This is the body of a palm-struck chopper, which one hand holds while the other strikes. Heights are from the cup's rim.

- Cup: 85 mm across; collar bore 82 mm, 7 mm deep. Three ledges, each 40 degrees long, reach in to radius 39.9 mm over the top 3 mm. Each has a pocket at radius 39.2 mm, 5 degrees from its anticlockwise end. Lock by a short twist.
- Wiper plate: rim at -7.3 mm, radius 36.7 to 38.4 mm; hold it down.
- Blade carrier: 70 mm across; its pads, at radius 17.75 mm, must stop at 38 mm.
- Pawl ring: 26.5 mm body, ears resting at 46 mm, barbs 3.1 mm below them, two opposite keys 4 mm wide and 31.6 mm across. Carries 32 N.
- Plunger: 32.5 mm across, slides 35 mm, lower end 86 mm up at rest. The knob descends to 111.5 mm.
- Must drain, and look like bright metal.
- 200,000 a year.

One moulding does everything here: grip, guide, stop and lock. It is ABS, which takes chrome plating well, and most of its outer edges are rounded so that the plating covers them evenly.

The bell is 79.8 mm across, and its skirt enters the cup with a 2.1 mm wall. Its rim ends 0.6 mm above the wiper plate. Three L-shaped ribs turn under the cup's ledges: the upright stops the twist and a small pip resists undoing it.

A 3 mm web crosses the neck and seats the pawl ring. Of its six slots, two take the ring's keys and four drain water. A collar 2 mm wide under the web meets the carrier's pads.

The neck's bore needs draft, which would leave the plunger loose at one end. So six ribs, with crests 0.4 mm wide at the top and wider below, stand parallel at 32.9 mm across, 0.2 mm clear on each side. The neck ends at 101 mm. Under a knob that descends to 111.5 mm, only 10.5 mm stays open. That is too little: an adult's finger is about 15 mm thick, and a strike would crush one that lies on the neck's end. The usual least gap for a finger is 25 mm, so the designers of the plunger and the rod are asked to make both 14.5 mm longer. The plunger grows at its top, with its lower end and the spring's seat where they are, and the knob then stops at 126 mm. This makes the chopper 234.5 mm tall instead of 220 mm, which the lead engineer needs to know; it mustn't be made with the shorter plunger and rod. A neck cut down by 14.5 mm instead would end at 86.5 mm and let go of the plunger, whose lower end rests at 86 mm. So the neck keeps its height, and the model below suits the longer plunger as it is.

The part in FreeCAD (millimetres):

```python
"""Housing. Sizes that end in _Z are heights above the worktop, with the cup's rim at 62; the solid's own zero is the skirt's lower edge, 6.7 mm below the cup's rim."""

import FreeCAD as App
import Part
from FreeCAD import Vector
from math import cos, radians, sin, tan

DIAMETER = 85
DRAFT, CORE_DRAFT = 0.6, 1.1  # degrees, on long moulded walls and inside the bell
PLAY, WIDE_PLAY = 0.2, 0.3  # a side, between small mouldings and between large ones
COLLAR_WALL = 1.5
COLLAR_Z = 53.5
RIM_Z = 62
SHELF_Z = COLLAR_Z + COLLAR_WALL
COLLAR_R = DIAMETER / 2 - COLLAR_WALL
CATCHES, CATCH_AT, LEDGE_ARC, LEDGE_W, LEDGE_H = 3, -58, 40, 1.1, 3
RIB_ARC = 28
UPRIGHT_ARC = 4
LEAD_IN = 1.5
DETENT_AT, DETENT_H, DETENT_OVAL = 15, 0.6, (1, 2.2)  # pips that spring the collar out by 0.3 as they pass
LEDGE_R = COLLAR_R - LEDGE_W
WALL, FLANGE_H, SHOULDER_Z, SHOULDER_SLOPE, SHOULDER_R = 2.1, 2.5, 120.5, 27, 7
BELL_D, NECK_D, NECK_Z = 79.8, 39, 163
STOP_Z, WEB_Z, WEB_T, WELL_R, WELL_WALL = 100, 105, 3, 16.75, 2
GUIDES, GUIDE_W = 6, 0.4  # ribs in the neck, whose narrow crests stay parallel where the bore has draft
SLOTS, SLOT_R, KEY_W = 6, 15.8, 4  # two slots in the web key the pawl ring and the others drain the neck
SKIRT_R, SKIRT_Z = LEDGE_R - WIDE_PLAY, SHELF_Z + WIDE_PLAY
DETENT_R = SKIRT_R + DETENT_H - DETENT_OVAL[0]
BLADE_AT = -128
RING_R = 13.25
EAR_Z = WEB_Z + WEB_T
PLUNGER_D = 32.5
GUIDE_R = PLUNGER_D / 2 + PLAY


def lean(height, angle=DRAFT):
    return height * tan(radians(angle))


def turn(part, angle):
    return part.rotated(Vector(0, 0, 0), Vector(0, 0, 1), angle)


def revolved(*corners, z0=0, arc=360):
    """A half section revolved from the XZ plane, from corners (r, z) or (r, z, fillet); z0 becomes the piece's zero."""
    points = [Vector(c[0], 0, c[1] - z0) for c in corners]
    bends = []  # each corner is one point, or the three points of its fillet
    for i, corner in enumerate(corners):
        point = points[i]
        if len(corner) == 3:
            radius = corner[2]
            back = (points[i - 1] - point).normalize()
            ahead = (points[(i + 1) % len(points)] - point).normalize()
            half = back.getAngle(ahead) / 2
            reach = radius / tan(half)
            middle = point + (back + ahead).normalize() * (radius / sin(half) - radius)
            bends.append((point + back * reach, middle, point + ahead * reach))
        else:
            bends.append((point,))
    edges = []
    for i, bend in enumerate(bends):
        edges.append(Part.LineSegment(bends[i - 1][-1], bend[0]).toShape())
        if len(bend) == 3:
            edges.append(Part.Arc(*bend).toShape())
    return Part.Face(Part.Wire(edges)).revolve(Vector(0, 0, 0), Vector(0, 0, 1), arc)


def housing_inside():
    """The inside of the bell, from the web to the rim; a collar under the web is the top stop"""
    well, bore = WELL_R + WELL_WALL, SKIRT_R - WALL
    roof = lambda r: SHOULDER_Z - WALL / cos(radians(SHOULDER_SLOPE)) - lean(r - NECK_D / 2, SHOULDER_SLOPE)
    top = bore - lean(roof(bore - 1) - SKIRT_Z, CORE_DRAFT)
    return [(0, WEB_Z), (WELL_R, WEB_Z), (WELL_R + lean(WEB_Z - STOP_Z, 1), STOP_Z), (well, STOP_Z),
            (well + lean(roof(well) - STOP_Z), roof(well), 0.6), (top, roof(top), SHOULDER_R - WALL), (bore, SKIRT_Z)]


def bayonet_rib():
    """One L-shaped rib with its lead-in and detent; the face of the upright that stops the twist lies at angle 0."""
    inner, outer, top = SKIRT_R - 1.5, COLLAR_R - WIDE_PLAY, RIM_Z - LEDGE_H - WIDE_PLAY - SKIRT_Z
    height = RIM_Z - SKIRT_Z
    rib = revolved((inner, 0), (outer, 0), (outer, top), (inner, top), arc=RIB_ARC)
    lead = [e for e in rib.Edges if all(abs(v.Y) < 1e-5 and abs(v.Z - top) < 1e-5 for v in e.Vertexes)]
    rib = turn(rib.makeChamfer(LEAD_IN, lead), -RIB_ARC)
    upright = revolved((inner, 0), (outer, 0), (outer, height), (inner, height), arc=UPRIGHT_ARC)
    oval = Part.Ellipse(Vector(DETENT_R, DETENT_OVAL[1], top), Vector(DETENT_R - DETENT_OVAL[0], 0, top),
                        Vector(DETENT_R, 0, top))
    detent = Part.Face(Part.Wire([oval.toShape()])).extrude(Vector(0, 0, height - top))
    return rib.fuse([upright, turn(detent, DETENT_AT - LEDGE_ARC / 2)])


def guide_rib():
    """One rib for the plunger; its flanks have the draft."""
    sections = []
    for z in (EAR_Z, NECK_Z - 1):
        half = GUIDE_W / 2 + lean(NECK_Z - 1 - z, CORE_DRAFT)
        corners = [(GUIDE_R, -half), (GUIDE_R + 1.5, -half - 1), (GUIDE_R + 1.5, half + 1), (GUIDE_R, half)]
        sections.append(Part.makePolygon([Vector(x, y, z - SKIRT_Z) for x, y in [*corners, corners[0]]]))
    return Part.makeLoft(sections, True)


neck, bore, flange = NECK_D / 2, WELL_R, DIAMETER / 2
corner_z = SHOULDER_Z - lean(SKIRT_R - neck - 1, SHOULDER_SLOPE)
housing = revolved(
    (SKIRT_R, SKIRT_Z), (SKIRT_R, RIM_Z), (flange, RIM_Z), (flange, RIM_Z + FLANGE_H, 1.6), (BELL_D / 2, RIM_Z + FLANGE_H, 0.8),
    (BELL_D / 2 - lean(corner_z - RIM_Z), corner_z, SHOULDER_R), (neck + lean(NECK_Z - SHOULDER_Z), SHOULDER_Z, 1), (neck, NECK_Z, 1.2),
    (bore + lean(NECK_Z - EAR_Z), NECK_Z, 0.5), (bore, EAR_Z, 0.4), (0, EAR_Z), *housing_inside(), z0=SKIRT_Z)

guide = guide_rib()
housing = housing.fuse([turn(guide, BLADE_AT + 180 / GUIDES + i * 360 / GUIDES) for i in range(GUIDES)])

# the pawl ring's seat
web_z = WEB_Z - SKIRT_Z
seat = Part.makeCylinder(RING_R + PLAY, WEB_T, Vector(0, 0, web_z))
length, width = 2 * SLOT_R + PLAY, KEY_W + PLAY
slot = Part.makeBox(length, width, WEB_T, Vector(-length / 2, -width / 2, web_z))
slot = slot.makeFillet(0.5, [e for e in slot.Edges if e.BoundBox.ZLength > WEB_T / 2])
seat = seat.fuse([turn(slot, BLADE_AT + i * 360 / (SLOTS // 2)) for i in range(SLOTS // 2)])
housing = housing.cut(seat)

rib = bayonet_rib()
housing = housing.fuse([turn(rib, CATCH_AT + LEDGE_ARC / 2 + i * 360 / CATCHES) for i in range(CATCHES)])

result = housing.removeSplitter()
Part.show(result)
```
